A patrol robot's wheel carrier slides up and down on a pair of these. Heights count from the underside of the channel that holds them: its two flanges lie at 0 to 10 and 150 to 160 mm, each with a reamed 12 mm hole, and a 4 mm cap plate with a 6.6 mm hole on the same axis covers the top. Two ball bushes for a 12 h6 shaft run on it, with their centres at 47 and 107.5 mm at rest; they travel 10 mm down and 15 up. At worst they press in opposite directions with 1,290 N each, their static rating. The part goes in from above, through rubber wipers and both bushes. Road spray and grit reach it. The robots need 720 a year.

Balls rolling on a bare shaft call for a hard, true and rust-free surface, so this is hardened shaft steel, ground and hard chromed. It is ground to 11.96 mm, and 17 µm of chrome on each side brings it to 11.994, inside 12 h6.

At 160 mm it fills both flanges and ends flush under the cap. An M6 thread, 15 mm deep in the top end, lets a screw through the cap hold it; the foot needs only its reamed hole.

The two bush forces make a couple of 1,290 x 60.5 N mm, which the flanges take over 140 mm with 557 N each. At full droop that bends the rod with 557 x 52.5 = 29,200 N mm, or about 174 MPa, well within this steel.

The foot has a 1 mm chamfer, because it leads through the wipers' lips and the bushes' balls. The top has half that.

CAD program (CadQuery, mm):

```python
"""Guide rod. Ground under size: its hard chrome brings it to 12 h6 for the ball bushes."""

import cadquery as cq

ROD_TAP = 15
PITCH = {3: 0.5, 4: 0.7, 5: 0.8, 6: 1, 8: 1.25, 12: 1.75}
SLIP = 0.04
ROD_D = 12
CHANNEL = (100, 160, 50)


def tapped_hole(d, deep, top):
    """A tapped hole's cutter, down from the top. Blind ones end in the drill's point, and tapped ones are drilled deeper than the thread."""
    core = (d - PITCH[d]) / 2
    foot = top - deep - 3 * PITCH[d]
    return (
        cq.Workplane("XZ")
        .polyline([
            (0, top + 1),
            (d / 2, top + 1),
            (d / 2, top - deep),
            (core, top - deep),
            (core, foot),
            (0, foot - 0.6 * core),
        ])
        .close()
        .revolve(360, (0, 0), (0, 1))
    )


d, long = ROD_D - SLIP, CHANNEL[1]
rod = (
    cq.Workplane("XY")
    .circle(d / 2)
    .extrude(long)
    .faces("<Z").edges().chamfer(1)
    .faces(">Z").edges().chamfer(0.5)
    .cut(tapped_hole(6, ROD_TAP, long))
)

result = rod
```
